This cover closes the gearbox of a window cleaning robot's left belt drive and carries its motor. From the belt unit's middle (mm; x along the belt, y up, z outward), the gearbox's rim lies at z -35.4 within x -1.3 to -50.6 and y -12.9 to 26.1, with screws at (-14, -9), (-46.5, 13.5) and (-2.5, 22); 3 mm gear pins stand at (-15, 13.3) and (-30, 13), their gears' inner faces at z -30.6 and -25.3; the 24.4 mm motor, with a 6.4 pilot and two M3 holes 17 apart, has its face at x 1.5 on the axis y 0, z -28.1, and its shaft ends in a 6 x 3 bearing at x -21.6 that takes 34 N either way. A rib inside the gearbox reaches to z -25.1 over this bearing and shuts it in its seat. Grease and window cleaner reach it, harnesses at y 28 to 32 must be kept off the fan beyond z -41, and 100,000 are made a year.

Motor and bearing must share one axis, so one moulding holds both. PBT-GF30 is stiff and bears grease and cleaner.

All seats along the shaft are open toward the belt. Motor, worm and bearing can thus be built as one and laid in sideways. The motor's face is screwed to a flange about 2.5 mm thick, and a cradle 5 mm long supports its can. The cradle ends at the cover's outer face, so it has two flanks of about 48° each, with a gap of about 16.5 mm between them. The flange's screw holes run along the shaft, across the tool's opening, and need a slide.

The bearing lies in a pocket 3.06 mm long in a pillar with two ribs to each side, which carry the 34 N into the 1.8 mm cover. On both sides of the pocket the seat narrows to 4.4 mm across, so that only the outer ring bears. The pillar is hollowed from outside to avoid a sink.

Two bosses hold the gear pins. A tongue up to y 33.3 stands between harnesses and fan.

The part in CadQuery (millimetres):

```python
"""Left gear cover."""

import cadquery as cq
from math import cos, radians, sin, sqrt, tan

WALL = 2.0
RIB = 1.2
DRAFT = 0.7  # degrees, on hidden faces
LEAD_IN = 0.4  # chamfer at the mouth of a bore that something is pressed or slid into
BOSS_D = 5.8
CLEAR_D = 3.3
TRUNK_Z = (49.2, 52.8)
AXLE_Z = 21
BELT_PITCH = 3
WHEELBASE = 25 * BELT_PITCH
HOOD_WALL = 1.8
PIN_D = 3
MODULE = 1
WORM_MODULE = 0.7
WORM_TEETH, PINION_TEETH, GEAR_TEETH = 26, 10, 20  # 26 x 2 x 2 = 104 : 1
WORM_D = 8.4
WORM_BEARING_D, WORM_BEARING_W = 6, 3  # 692ZZ, on the end of the motor's shaft: it takes the worm's thrust both ways
SPUR_CENTRES = MODULE * (PINION_TEETH + GEAR_TEETH) / 2
WORM_CENTRES = (WORM_MODULE * WORM_TEETH + WORM_D) / 2
DRIVE_AT = (WHEELBASE / 2, 0)
SECOND_AT = (DRIVE_AT[0] + SPUR_CENTRES * cos(radians(120)), SPUR_CENTRES * sin(radians(120)))
FIRST_AT = (SECOND_AT[0] - sqrt(SPUR_CENTRES**2 - (WORM_CENTRES - SECOND_AT[1]) ** 2), WORM_CENTRES)
SECOND_Z = -25.3
FIRST_Z = -30.6
FIRST_W = 5
WORM_X, WORM_Z, GEARBOX_Z = 21.6, FIRST_Z + FIRST_W / 2, -35.4  # x: where the worm's hub meets its bearing
PIN_L, PIN_Z = 20, {FIRST_AT: -34, SECOND_AT: -31.7}  # inboard end of each gear pin
FLOAT = 0.2  # end float of wheels and gears
GEARBOX = [(1.3, -12.9, 1.5), (60, -12.9, 12.9), (37.5, 26.1, 13), (1.3, 26.1, 12)]
GEARBOX_SCREWS = [(14, -9), (46.5, 13.5), (2.5, 22)]
MOTOR_D = 24.4
MOTOR_FACE = -1.5
FLANGE_T = 2.5
MOTOR_HOLES = 17
MOTOR_TURN = 30


def lean(height, draft=DRAFT):
    """How far a drafted face moves in over a height."""
    return abs(height) * tan(radians(draft))


def slab(x0, y0, x1, y1, z0, z1):
    """A rectangle extruded from z0 to z1, without draft."""
    return cq.Workplane("XY", origin=((x0 + x1) / 2, (y0 + y1) / 2, z0)).rect(x1 - x0, y1 - y0).extrude(z1 - z0)


def drafted(x0, y0, x1, y1, radius, z0, z1):
    """A rounded rectangle extruded from z0 up to z1; it narrows toward z1."""
    section = cq.Sketch().rect(x1 - x0, y1 - y0).vertices().fillet(radius)
    return (
        cq.Workplane("XY", origin=((x0 + x1) / 2, (y0 + y1) / 2, z0))
        .placeSketch(section)
        .extrude(z1 - z0, taper=DRAFT)
    )


def post(at, root, tip, d, draft=DRAFT):
    """A boss or cored hole from the height root to the height tip, where it measures d."""
    return cq.Solid.makeCone(
        d / 2 + lean(tip - root, draft), d / 2, abs(tip - root), cq.Vector(*at, root), cq.Vector(0, 0, tip - root)
    )


def pins(places, z0, z1, d):
    return cq.Workplane("XY", origin=(0, 0, z0)).pushPoints(places).circle(d / 2).extrude(z1 - z0)


def rib(x0, x1, y, root, tip, thickness=RIB):
    """A drafted rib along x, of that thickness at its tip."""
    spread = 2 * lean(tip - root)
    return (
        cq.Workplane("XY", origin=((x0 + x1) / 2, y, root))
        .rect(x1 - x0 + spread, thickness + spread)
        .extrude(tip - root, taper=DRAFT)
    )


FLANGE_BACK = cq.Plane(origin=(MOTOR_FACE + FLANGE_T + 0.1, 0, WORM_Z), xDir=(0, 1, 0), normal=(1, 0, lean(1, 0.55)))
MOTOR_SCREWS = [(way * MOTOR_HOLES / 2 * cos(radians(MOTOR_TURN)), way * MOTOR_HOLES / 2 * sin(radians(MOTOR_TURN))) for way in (1, -1)]  # y, z from the motor's axis


def open_seat(x0, x1, d):
    """A bed along the worm's axis that is open toward the belt."""
    return (
        cq.Workplane("YZ", origin=(x0, 0, 0))
        .moveTo(-d / 2, WORM_Z)
        .threePointArc((0, WORM_Z - d / 2), (d / 2, WORM_Z))
        .lineTo(d / 2 + lean(16, 1), WORM_Z + 16)
        .lineTo(-d / 2 - lean(16, 1), WORM_Z + 16)
        .close()
        .extrude(x1 - x0)
    )


def make_right_gear_cover():
    """Closes the gearbox. Motor, worm and bearing are laid into its flange and its ribbed pillar as one."""
    outside, bearing_end = GEARBOX_Z - HOOD_WALL, WORM_X + WORM_BEARING_W

    # about the motor's axis, from its face; the collar is a cradle
    flange = (
        cq.Workplane("XZ")
        .polyline([
            (3.25, 0),
            (MOTOR_D / 2 + 0.1, 0),
            (MOTOR_D / 2 + 0.17, -5),
            (MOTOR_D / 2 + 1.55, -5),
            (MOTOR_D / 2 + 1.7, FLANGE_T + 1),
            (3.25, FLANGE_T + 1),
        ])
        .close()
        .revolve(360, (0, 0, 0), (0, 1, 0))
        .cut(cq.Workplane("XY", origin=(0, 10, -5)).rect(40, 20).extrude(5, taper=DRAFT))
        .cut(pins(MOTOR_SCREWS, 0, FLANGE_T + 1, CLEAR_D))
    )
    motor = cq.Plane(origin=(MOTOR_FACE, 0, WORM_Z), xDir=(0, 1, 0), normal=(1, 0, 0))
    cover = (
        cq.Workplane(obj=flange.val().moved(cq.Location(motor)))
        .cut(cq.Workplane(FLANGE_BACK).rect(60, 60).extrude(20))
        .cut(slab(-30, -30, 30, 30, outside - 20, outside))
        .cut(open_seat(MOTOR_FACE - 1, MOTOR_FACE + FLANGE_T + 1, 6.6))
    )

    plate = (
        cq.Workplane("XY", origin=(0, 0, outside))
        .polyline([(x, y) for x, y, radius in GEARBOX])
        .close()
        .offset2D(-0.2)
        .extrude(HOOD_WALL)
    )
    for x, y, radius in GEARBOX:
        corner = cq.selectors.NearestToPointSelector((x, y, outside + HOOD_WALL / 2))
        plate = plate.edges("|Z").edges(corner).fillet(radius - 0.2)
    fan_guard = slab(12, 20, 32, TRUNK_Z[1] + 1.5 - AXLE_Z, outside, GEARBOX_Z).edges("|Z").fillet(3)
    cover = (
        cover.union(slab(0, -10, 3, 10, outside, GEARBOX_Z))
        .union(plate)
        .union(fan_guard)  # keeps the harnesses from the fan
        .union(pins(GEARBOX_SCREWS, outside, GEARBOX_Z, BOSS_D + 0.8))
        .cut(pins(GEARBOX_SCREWS, outside, GEARBOX_Z, CLEAR_D))
    )

    cover = cover.union(drafted(WORM_X - 1.7, -4.8, bearing_end + 1.9, 4.8, 1.5, GEARBOX_Z, SECOND_Z - 0.5))
    for y in (-2.6, 2.6):
        cover = cover.union(rib(0, WORM_X - 1, y, GEARBOX_Z, WORM_Z - 5, 1.4))
        cover = cover.union(rib(bearing_end + 1, 43, y, GEARBOX_Z, SECOND_Z - 1.5))
    cover = (
        cover.cut(open_seat(WORM_X - 0.03, bearing_end + 0.03, WORM_BEARING_D + 0.02))
        .cut(open_seat(WORM_X - 2, bearing_end + 1, WORM_BEARING_D - 1.6))  # only the outer ring bears
        .union(cq.Workplane(obj=post(FIRST_AT, GEARBOX_Z, FIRST_Z - FLOAT, PIN_D + 3)))
        .union(cq.Workplane(obj=post(SECOND_AT, GEARBOX_Z, SECOND_Z - FLOAT, PIN_D + 3)))
    )
    for (at, z), top in zip(PIN_Z.items(), (FIRST_Z, SECOND_Z)):
        cover = cover.cut(pins([at], z - 0.1, z + PIN_L, PIN_D + 0.05))
        cover = cover.cut(cq.Workplane(obj=post(at, top - FLOAT, top - FLOAT - LEAD_IN, PIN_D + 0.05, 40)))
    return (
        cover.cut(cq.Workplane(obj=post(SECOND_AT, outside, PIN_Z[SECOND_AT] - 1.6, PIN_D)))
        .cut(drafted(WORM_X, -2.6, bearing_end, 2.6, 0.8, outside, WORM_Z - WORM_BEARING_D / 2 - WALL))
    )


result = make_right_gear_cover().mirror("YZ")
```
